Design the housing that holds a wheel bearing in a stainless side plate. A module has one in each of its two plates, so 400 are needed a year.

Zero is the plate's inner face; plus is outward, away from the wheel.
- Plate: 0 to +5 mm, with a 40 mm opening.
- Bearing 6003, 17 × 35 × 10 mm: from -2.5 to +7.5. Its outer ring is solid only beyond 30.6 mm diameter; inside that is the shield.
- The outer ring must be free to slide outward, and must stop against inward movement after 0.05 mm.
- A turning pulley begins at +9 mm. Turning screw heads reach out to -9 mm, and the wheel's rim runs outside a radius of 33 mm. The rim reaches out to -4 mm, and the wheel is slid in sideways between the two finished housings.
- Loads: up to 900 N across the axle, 250 N inward along it.
- The two bearings of a module must be in line after the frame is joined.

The bearing is twice as deep as the plate, so it gets a ring of its own: turned from stainless 304 and welded into the opening.

The ring fits the opening with 39.96 mm and ends at +7.5, level with the bearing and 1.5 mm short of the pulley. A collar of 42 mm lies against the plate's inner face and sets the depth.

The bore is 35.01 mm, so the outer ring slides. At its inner end stands a lip 1 mm thick with a 31 mm opening, which touches the solid ring and misses the shield. It ends at -3.55 mm, so the rim passes it with 0.45 mm to spare when the wheel goes in. Under 250 N its root sees 250 / (π × 35 × 1) = 2.3 MPa in shear.

Heat from welding would spoil a finished bore. The ring therefore goes in with stock in its bore and on its lip. One pass then bores both lips in line, and each seat is bored from its own side, clocked in on its lip.

The model, in CadQuery:

```python
"""Bearing seat. Its collar lies on the inner face of the plate; the lip bears on the outer ring only."""

import cadquery as cq

LEAD_IN = 0.5  # chamfer at the bore's mouth, where the bearing is pushed in
SLIP = 0.04  # comes off a spigot's diameter
BEARING_D = 35
BEARING_W = 10
SEAT_BORE = BEARING_D + 0.01  # H7: the outer rings slide, so the bearings keep their play
BEARING_OUT = 39.5
BEARING_IN = BEARING_OUT - BEARING_W
SEAT_FLOOR = BEARING_IN - 0.05  # 0.05 at each of a module's two lips; a spacer on the axle, between wheel and bearing, is faced to leave this 0.1 of end float
PLATE_IN = 32
SEAT_D, SEAT_CHAMFER = 40, 0.8
SEAT_COLLAR_D, SEAT_LIP_D, SEAT_LIP_T = 42, 31, 1


bore, outside, collar = SEAT_BORE / 2, (SEAT_D - SLIP) / 2, SEAT_COLLAR_D / 2
mouth, floor = BEARING_OUT - PLATE_IN, SEAT_FLOOR - PLATE_IN
seat = (
    cq.Workplane("XZ")
    .polyline([(SEAT_LIP_D / 2, floor - SEAT_LIP_T), (collar, floor - SEAT_LIP_T), (collar, 0), (outside, 0), (outside, mouth - SEAT_CHAMFER),
               (outside - SEAT_CHAMFER, mouth), (bore + LEAD_IN, mouth), (bore, mouth - LEAD_IN), (bore, floor), (SEAT_LIP_D / 2, floor)])
    .close()
    .revolve(360, (0, 0, 0), (0, 1, 0))
)

result = seat
```
